- Holds four AA cells (14.5 x 50.5 mm at most) in the belly of a walking toy, and carries its circuit board and slide switch.
- Datum: middle of the cells (forward, left) and the plane where the battery door closes (up), in mm.
- Toy body: grooves 1.56 high at their sides hold the box at -41.5 (50 wide) and +57.5 (41 wide), about 2.3 deep, their undersides level with the datum plane. Opening in the coat round the cells: 63 wide.
- Contacts: plates 0.4 thick and 12 high at both ends of the cells; three bridge two cells, two have solder tabs. Springs push up to 4.7 N.
- Door: hooks at -35.5, 8 each side of centre; captive M3 screw at +36.5 in a boss 8.6 across that rises 6. The door slides 2.6 to unhook.
- Board 55 x 40, centred at +2.5, underside 22 up, screw holes at (-20.5, -12.5) and (+25.5, +12.5).
- Switch at +50, flange 8 up, holes 23 apart, knob travel 2.5 each way.
- Coat strips: screws at (-33.9, ±21) and (+38, ±16.5), upper face 3 below the datum plane.
- Board, switch and strips are held by 2.2 x 6.5 tapping screws.
- Press on the door: 110 N. No screw points within reach.
- 100,000 a year.

The box hangs by its two ends, so it is a beam as well as a container. Pressed with 110 N at the middle of the cells, the front groove takes 46 N, 25.5 mm from the cell bay. A plain 1.5 mm deck, 41 mm wide, would bend to about 76 MPa there, beyond ABS. I widen the deck to 53 mm at the bay and run a 1.4 mm brace along each edge, rising toward the bay wall, which brings the stress at that wall below 10 MPa and leaves about 20 MPa beside the switch. Pressed over the door screw, though, the front groove takes 87 N and the deck beside the switch sees about 37 MPa, hardly below the 40 or so at which ABS yields. Before the mould is cut, the braces must start 4 mm above the door's plane at their low ends, not 2.5, which brings that down to about 24 MPa.

The cells lie abreast in a bay 58 x 58.6 mm, with ribs between them that stop short so a finger can lift each one out. Grooves in the end walls take the contacts. Small catches hold the bridges, and slots through the roof let the mould form those catches without slides. The tabbed contacts pass up through the roof, where their tabs fold over.

The door screw gets a brass insert, since it is opened often. Posts on the roof carry the board. The switch posts have blind pilots with 1 mm of plastic below, which covers the screw points. It is one ABS moulding, parted at the deck.

CAD program (CadQuery, mm):

```python
"""Battery box. Four AA cells side by side, each within reach of a finger, with grooves for the contacts in its end walls.

X is forward, Y left and Z up, measured from the toy's own origin: the brief's datum lies at (10.5, 0, 54).
"""

import math
import cadquery as cq

PLUSH = 2.0
BELLY_Z = 48
THIN = 1.5
DRAFT = 0.6
SMALL_PILOT = 1.7  # for 2.2 mm tapping screws
GRIP = 8.0
PLAY = 0.2
CELL_PITCH = 14.5
CELL_YS = [k * CELL_PITCH for k in (1.5, 0.5, -0.5, -1.5)]  # side by side, in the order of the circuit
BAY_X, BAY_L, BAY_W = 10.5, 58, 58.6
CRADLE, CRADLE_L = 2.9, 46  # ribs of box and door stop this far from the cells' axes
DECK_Z = 54
DECK_X = (-31, 68)
DECK_W = (50, 41)
DECK_ROOT_W, DECK_TIP = 53, 3.2  # each end widens toward the bay, and only its tip is plain
BRACE_T, BRACE_Z = 1.4, (56.5, 68)  # a brace along each edge of the deck rises from the tip to a corner of the bay
CELL_Z = DECK_Z + 7.4
ROOF_Z = CELL_Z + 7.5
DOOR_X = (-25, 52.5)
DOOR_TABS = (-8, 8)
DOOR_SLIDE = 2.6
DOOR_SCREW_X = 47
DOOR_BOSS_D = 8.6
INSERT_Z = 60
INSERT_D = 4
SWITCH_X, SWITCH_Z, SWITCH_HOLES, SWITCH_TRAVEL = 60.5, 62, (-11.5, 11.5), 2.5
SWITCH_FLOOR = 1  # shuts the pilots of the switch's screws, so that no finger meets their points
STRIP_T = 1
STRIP_Z = BELLY_Z + PLUSH
STRIP_SCREWS = [(-23.4, 21), (48.5, 16.5)]
CONTACT_W = 12
END_W = 11.5
BOARD_X = 13
BOARD_Z = 76
BOARD_HOLES = [(-23, -12.5), (23, 12.5)]
BOARD_RESTS = [(-23, 12.5), (23, -12.5)]


def room(x0, x1, y0, y1, z0, z1):
    """A box between those planes."""
    return cq.Workplane("XY", origin=(x0, y0, z0)).box(x1 - x0, y1 - y0, z1 - z0, centered=False)


def post(points, d, root, tip, draft=DRAFT):
    """A round post or core pin at each point from root to tip, d across at the tip."""
    root_r = d / 2 + abs(tip - root) * math.tan(math.radians(draft))
    return cq.Workplane("XY", origin=(0, 0, root)).pushPoints(points).circle(root_r).extrude(tip - root, taper=draft)


def rib(x0, x1, y0, y1, root, tip):
    """A rib or pocket with those sides at its root, narrowing by the draft."""
    middle = ((x0 + x1) / 2, (y0 + y1) / 2, root)
    return cq.Workplane("XY", origin=middle).rect(x1 - x0, y1 - y0).extrude(tip - root, taper=DRAFT)


def slot(width, root, tip):
    """The door's boss slides along this slot."""
    middle = (DOOR_SCREW_X + DOOR_SLIDE / 2, 0, root)
    return cq.Workplane("XY", origin=middle).slot2D(DOOR_SLIDE + width, width).extrude(tip - root, taper=DRAFT)


def both_sides(side):
    """The corners of an outline that is symmetric about X, from those on its left."""
    return [*((x, -y) for x, y in side), *reversed(side)]


CATCH = 1.3
CONTACT_Z = (CELL_Z - CONTACT_W / 2, CELL_Z + CONTACT_W / 2)
BAY_ENDS = [(BAY_X - BAY_L / 2, 1, CELL_YS[1:3], (-CELL_PITCH, CELL_PITCH)), (BAY_X + BAY_L / 2, -1, CELL_YS, (0,))]
BAY_OUTSIDE = (BAY_X - BAY_L / 2 - THIN - 0.3, BAY_X + BAY_L / 2 + THIN + 0.3)


def cell_rib(y, root, tip):
    """A rib that reaches in between two cells."""
    return rib(BAY_X - CRADLE_L / 2, BAY_X + CRADLE_L / 2, y - 0.6, y + 0.6, root, tip)


def deck_end(end, width, wall):
    """The deck from one of the bay's walls to its groove in the torso, and its two braces."""
    way = math.copysign(1, end - wall)
    root, neck, (low, high) = wall - way, end - way * DECK_TIP, BRACE_Z
    edge = [(root, DECK_ROOT_W / 2), (neck, width / 2)]
    slope = (
        cq.Workplane("XZ")
        .polyline([(root, DECK_Z), (neck, DECK_Z), (neck, low), (root, high)])
        .close()
        .extrude(BAY_W, both=True)
    )
    foot = [*((x, y - PLAY) for x, y in edge), *((x, y - PLAY - BRACE_T) for x, y in reversed(edge))]
    brace = (
        cq.Workplane("XY", origin=(0, 0, DECK_Z + 1))
        .polyline(foot)
        .close()
        .extrude(high - DECK_Z - 1, taper=DRAFT)
        .intersect(slope)
    )
    plate = (
        cq.Workplane("XY", origin=(0, 0, DECK_Z))
        .polyline(both_sides([(BAY_X, DECK_ROOT_W / 2), *edge, (end, width / 2)]))
        .close()
        .extrude(THIN)
        .edges("|Z")
        .fillet(1)
    )
    return plate.union(brace).union(brace.mirror("XZ"))


(x0, x1), half, top, hang = BAY_OUTSIDE, BAY_W / 2, ROOF_Z + THIN, ROOF_Z + 0.5
rests = [(BOARD_X + x, y) for x, y in BOARD_HOLES + BOARD_RESTS]
strips = [(x, side * y) for x, y in STRIP_SCREWS for side in (1, -1)]
switch_screws = [(SWITCH_X, y) for y in SWITCH_HOLES]
door_screw = [(DOOR_SCREW_X, 0)]
(low, high), gap = CONTACT_Z, (CELL_PITCH - END_W) / 2

# the bay, its deck and the door's boss
bay = cq.Sketch().rect(x1 - x0, 2 * (half + THIN)).vertices().fillet(1.5)
box = cq.Workplane("XY", origin=((x0 + x1) / 2, 0, DECK_Z)).placeSketch(bay).extrude(top - DECK_Z, taper=DRAFT)
for end in zip(DECK_X, DECK_W, BAY_OUTSIDE):
    box = box.union(deck_end(*end))
box = box.union(slot(DOOR_BOSS_D + 0.6 + 2 * THIN, DECK_Z, INSERT_Z + THIN))
box = box.cut(rib(x0 + THIN + 0.1, x1 - THIN - 0.1, -half, half, DECK_Z, ROOF_Z))
for y in (-CELL_PITCH, 0, CELL_PITCH):
    box = box.union(cell_rib(y, hang, CELL_Z + CRADLE))

# grooves and catches for the contacts
for wall, way, bridged, posts in BAY_ENDS:
    for start, lip, tip in ((-0.8, 0, DECK_Z + 1), (1.1, 1.3, DECK_Z + 3)):
        sides = [
            *((y - gap - lip, y + gap + lip) for y in posts),
            *(sorted((side * (2 * CELL_PITCH - gap - lip), side * (half + 0.9))) for side in (1, -1)),
        ]
        for ys in sides:
            box = box.union(rib(*sorted((wall + start * way, wall + 2.7 * way)), *ys, hang, tip))
    box = box.union(room(*sorted((wall - 0.8 * way, wall + 1.5 * way)), -half, half, high + 0.05, hang))
    catch = [
        (wall - 0.5 * way, DECK_Z),
        (wall - 0.2 * way, DECK_Z),
        (wall + CATCH * way, low - 0.5),
        (wall + CATCH * way, low - 0.05),
        (wall - 0.5 * way, low - 0.05),
    ]
    for y in bridged:
        box = box.union(cq.Workplane("XZ", origin=(0, y, 0)).polyline(catch).close().extrude(2, both=True))

# slots in the end walls, from the roof down to the catches that the bridge contacts click over
for wall, way, *_ in BAY_ENDS:
    for y in CELL_YS:
        sides = sorted((wall - 2.3 * way, wall + (CATCH + 0.6) * way))
        box = box.cut(rib(*sides, y - 2.5, y + 2.5, ROOF_Z + THIN + 1, low - 0.05))

# posts for the board, the door's insert, the switch and the strips
box = (
    box.union(post(rests, 4.6, top - 1, BOARD_Z))
    .union(post(door_screw, 2 * INSERT_D, INSERT_Z + 1, INSERT_Z + GRIP))
    .union(post(switch_screws, 5, DECK_Z + 1, SWITCH_Z))
    .union(post(strips, 5, DECK_Z, STRIP_Z + STRIP_T))
    .union(post(strips, 5, DECK_Z, DECK_Z + 3.5))
)

# their pilots, and the openings in the deck
box = (
    box.cut(post(rests, SMALL_PILOT, BOARD_Z, ROOF_Z + 1.1))
    .cut(post(door_screw, INSERT_D, INSERT_Z, INSERT_Z + GRIP, 0))
    .cut(slot(DOOR_BOSS_D + 0.6, DECK_Z, INSERT_Z))
    .cut(post(strips, SMALL_PILOT, STRIP_Z + STRIP_T, DECK_Z + 3.5))
    .cut(post(switch_screws, SMALL_PILOT, SWITCH_Z, DECK_Z + SWITCH_FLOOR))
    .cut(room(SWITCH_X - 2.4, SWITCH_X + 2.4, -SWITCH_TRAVEL - 2.4, SWITCH_TRAVEL + 2.4, DECK_Z, DECK_Z + THIN))
)
for y in DOOR_TABS:
    box = box.cut(room(DOOR_X[0] - 0.1, DOOR_X[0] + 4.3, y - 3.2, y + 3.2, DECK_Z, DECK_Z + THIN))

result = box
```
